- What it does: closes the gear case of a robot's right wheel arm, and takes the pull of a spring and a lifting cord.
- Datum: the wheel's axis, on the case's rim. x runs along the arm to its pivot at (54, 0); y is upward, square to the arm; z runs into the case.
- Case: rounded outline, radius 17.2 mm at the wheel and 16.6 mm at the pivot, 1.6 mm wall. Holes for 2.2 mm screws at (9, ±16.8) and (45, ±15.5).
- Two 2 mm gear pins at (18, 0) and (36, 0) reach 0.9 mm past the rim and need support. The gear at (36, 0) leaves its pin free up to z 5.5.
- Spring: its hook, bent for 4 mm, pulls toward the wheel at (51.6, 34.9), z 6.3, with about 8 N.
- Cord: pulls toward the wheel at (51.3, 38.9), on the side away from the gears; up to 46 N.
- Greased inside, dusty outside.
- 200,000 a year.

The cord sets the design. It pulls with 46 N at 39 mm, about 22 mm beyond the edge of the case. I carry it on a horn that grows out of the cover's 1.6 mm plate. Where the horn leaves the case it is about 11 mm wide, so with the spring's pull the stress is (46 x 22 + 8 x 18) / (1.6 x 11² / 6) = 36 MPa. Glass-filled nylon takes that along a plain edge, and one moulding does the work of cover and lever. But sharp corners where the horn leaves the case would raise the stress about threefold, to some 100 MPa, and moist nylon of this kind breaks at about 110. So both corners have a radius of 2 mm, which keeps the peak to about 1.6 x 36 = 58 MPa. Further out the horn is 3 mm thick round the cord's eye. The cord turns square over the eye's outer edge, which would chafe it if it were sharp: that edge has a radius of 0.5 mm.

The spring's peg is moulded on, and reaches past the hook to z 7.3. A pilot hole in its end takes a washer-head screw that keeps the hook on.

Both gear pins enter blind holes with chamfered mouths. At (36, 0) a boss reaches up to z 5.3, so that pin is held over most of its free length. A lip 1.2 mm high then finds the case before the other pin enters. The four case screws are countersunk.

CAD program (build123d, mm):

```python
"""Right wheel cover. x and y are the brief's; z = 0 lies 13.3 further into the case, so that its rim is at z = -13.3."""

import math
from functools import cache
from build123d import *

THIN = 1.6
DRAFT = 0.6
SMALL, LARGE = 2.2, 2.9  # thread-forming screws, ISO 7049
PILOT, CLEAR = {SMALL: 1.75, LARGE: 2.3}, {SMALL: 2.5, LARGE: 3.2}
SUNK_HEAD = {SMALL: 3.8, LARGE: 5.5}  # countersunk, ISO 7050
LEAD_IN = 0.4
SIDES = (1, -1)  # above and below the arm
FINE = 0.6
GEAR_PIN = 2
PINION = 12
REDUCER_WHEEL = 48
STAGE = FINE * (PINION + REDUCER_WHEEL) / 2
REDUCER_PLANES, REDUCER_DEPTH, REDUCER_R = (0.3, 3.1, 6.4), 11.7, 17.2
WHEEL_CASE_X = 116
WHEEL_ARM = 3 * STAGE
WHEEL_TILT = 4
HORN = 35
HORN_EYE = 39
WHEEL_GEARS = [(WHEEL_ARM - k * STAGE, 0) for k in range(4)]
WHEEL_EARS = [(x, side * y) for x, y in ((9, 16.8), (45, 15.5)) for side in SIDES]
SPRING_X = 109
PEG_D = 4


def polar(r, angle, centre=(0, 0)):
    return centre[0] + r * math.cos(math.radians(angle)), centre[1] + r * math.sin(math.radians(angle))


def bearing_to(a, b):
    return math.degrees(math.atan2(b[1] - a[1], b[0] - a[0]))


def hull(*discs, grow=0):
    """The outline round discs (x, y, r), given anticlockwise."""
    normals = [bearing_to(a, b) - math.degrees(math.acos((a[2] - b[2]) / math.dist(a[:2], b[:2]))) for a, b in zip(discs, discs[1:] + discs[:1])]
    edges = []
    for k, here in enumerate(discs):
        ahead, start, sweep = discs[(k + 1) % len(discs)], normals[k - 1], (normals[k] - normals[k - 1]) % 360
        edges.append(Edge.make_three_point_arc(*(polar(here[2] + grow, start + sweep * part, here) for part in (0, 0.5, 1))))
        edges.append(Edge.make_line(polar(here[2] + grow, normals[k], here), polar(ahead[2] + grow, normals[k], ahead)))
    return Face(Wire(edges))


def oblong(x0, x1, y0, y1, r=1, grow=0):
    x0, x1 = sorted((x0, x1))
    return hull((x0 + r, y0 + r, r), (x1 - r, y0 + r, r), (x1 - r, y1 - r, r), (x0 + r, y1 - r, r), grow=grow)


def pane(w, h, r, grow=0):
    return oblong(-w / 2, w / 2, -h / 2, h / 2, r, grow)


def prism(outline, z0, z1, draft=DRAFT):
    """The outline lies at z0; the sides lean in toward z1."""
    way = Vector(0, 0, abs(z1 - z0))
    solid = Solid.extrude_taper(outline, way, draft) if draft else Solid.extrude(outline, way)
    return Pos(0, 0, z0) * (solid if z1 > z0 else solid.mirror(Plane.XY))


def peg(d, z0, z1, draft=DRAFT, at=(0, 0)):
    """A round pin, d across at its free end z1 and drafted toward its root z0."""
    height, plane = abs(z1 - z0), Plane((*at[:2], z0), x_dir=(1, 0, 0), z_dir=(0, 0, z1 - z0))
    return Solid.make_cone(d / 2 + height * math.tan(math.radians(draft)), d / 2, height, plane) if draft else Solid.make_cylinder(d / 2, height, plane)


def lead_in(d, z0, z1, size=LEAD_IN, at=(0, 0)):
    return Solid.make_cone(d / 2 + size, d / 2 - 0.1, size + 0.1, Plane((*at, z0), x_dir=(1, 0, 0), z_dir=(0, 0, z1 - z0)))


def Pad(outline, z0, z1, draft=DRAFT):
    """An extrusion with draft."""
    add(prism(outline, z0, z1, draft))


def Boss(d, z0, z1, draft=DRAFT):
    """A round boss, d across at its free end z1."""
    add(peg(d, z0, z1, draft))


def Bore(d, z0, z1, draft=0):
    """A cored hole, its mouth at z0."""
    add(peg(d, z0, z1, draft), mode=Mode.SUBTRACT)


def LeadIn(d, z0, z1, size=LEAD_IN):
    """The chamfer at the mouth z0 of a hole of diameter d that runs toward z1."""
    add(lead_in(d, z0, z1, size), mode=Mode.SUBTRACT)


def Countersink(screw, z0, z1):
    """A clearance hole from the face z0 through to z1, sunk for a screw's head."""
    head, hole = SUNK_HEAD[screw] / 2, CLEAR[screw] / 2
    add(peg(2 * hole, z0, z1, 0) + Solid.make_cone(head, hole, head - hole, Plane((0, 0, z0), x_dir=(1, 0, 0), z_dir=(0, 0, z1 - z0))), mode=Mode.SUBTRACT)


def cover_spigot(outline, face, inward, *gaps):
    """The lip by which the cover finds its gear case before the pin at (18, 0) enters; gaps: outlines where gears and bosses stand."""
    tip = face + 1.2 * inward
    lip = prism(outline(-THIN - 0.08), face, tip, 12) - prism(outline(-THIN - 1.3), face, tip, 0)
    return lip.cut(*[prism(gap, face, tip, 0) for gap in gaps])


def wheel_outline(grow=0):
    return hull((0, 0, REDUCER_R), (WHEEL_ARM, 0, REDUCER_R - 0.6), grow=grow)


WHEEL_RIM = -THIN - REDUCER_DEPTH
HORN_TIP, HORN_TOP = (polar(r, 90 + WHEEL_TILT, WHEEL_GEARS[0]) for r in (HORN, HORN_EYE))
PEG_END = SPRING_X - WHEEL_CASE_X + 1


@cache
def make_right_wheel_cover():
    motor, first, second, _ = WHEEL_GEARS
    out = WHEEL_RIM - THIN
    with BuildPart() as cover:
        Pad(wheel_outline(), out, WHEEL_RIM, 0)
        with Locations(*WHEEL_EARS):
            Boss(5, out, WHEEL_RIM, 0)
        horn = hull((*motor, 7.5), (*HORN_TIP, 3.6))  # for the spring and the lifting cord
        Pad(horn, out, WHEEL_RIM, 0)
        corners = cover.edges().filter_by(Axis.Z).sort_by_distance((*polar(REDUCER_R, 90 + WHEEL_TILT, motor), out))[:2]
        fillet(corners, 2)  # where the horn leaves the case: sharp, they would triple the stress
        Pad(hull((*polar(23.5, 90 + WHEEL_TILT, motor), 4.8), (*HORN_TIP, 3.6)), WHEEL_RIM, WHEEL_RIM + 1.4, 0)
        Pad(hull((*HORN_TIP, 3.5), (*HORN_TOP, 2.4)), out, WHEEL_RIM + 1.4, 0)
        with Locations(HORN_TOP):
            Bore(1.4, out, WHEEL_RIM + 1.4)  # the cord's eye
        fillet(cover.edges().filter_by(GeomType.CIRCLE).group_by(Axis.Z)[0].sort_by(SortBy.RADIUS)[0], 0.5)  # the cord turns over the eye's outer edge
        with Locations(HORN_TIP):  # the spring's peg, headed by a screw
            Boss(PEG_D, WHEEL_RIM, PEG_END)
            Bore(PILOT[SMALL], PEG_END, PEG_END - 7)
        add(cover_spigot(wheel_outline, WHEEL_RIM, 1, oblong(-30, 15, -30, 30), *[Pos(*at) * pane(6, 12, 1) for at in WHEEL_EARS]))
        with Locations(first):
            Boss(4.4, WHEEL_RIM, -THIN - REDUCER_PLANES[2])
        with Locations(first, second):
            Bore(GEAR_PIN + 0.05, 0, WHEEL_RIM - 0.95)
        for at, mouth in ((first, -THIN - REDUCER_PLANES[2]), (second, WHEEL_RIM)):
            with Locations(at):
                LeadIn(GEAR_PIN + 0.05, mouth, out, 0.3)
        with Locations(*WHEEL_EARS):
            Countersink(SMALL, out, WHEEL_RIM)
    return cover.part


result = make_right_wheel_cover()
```
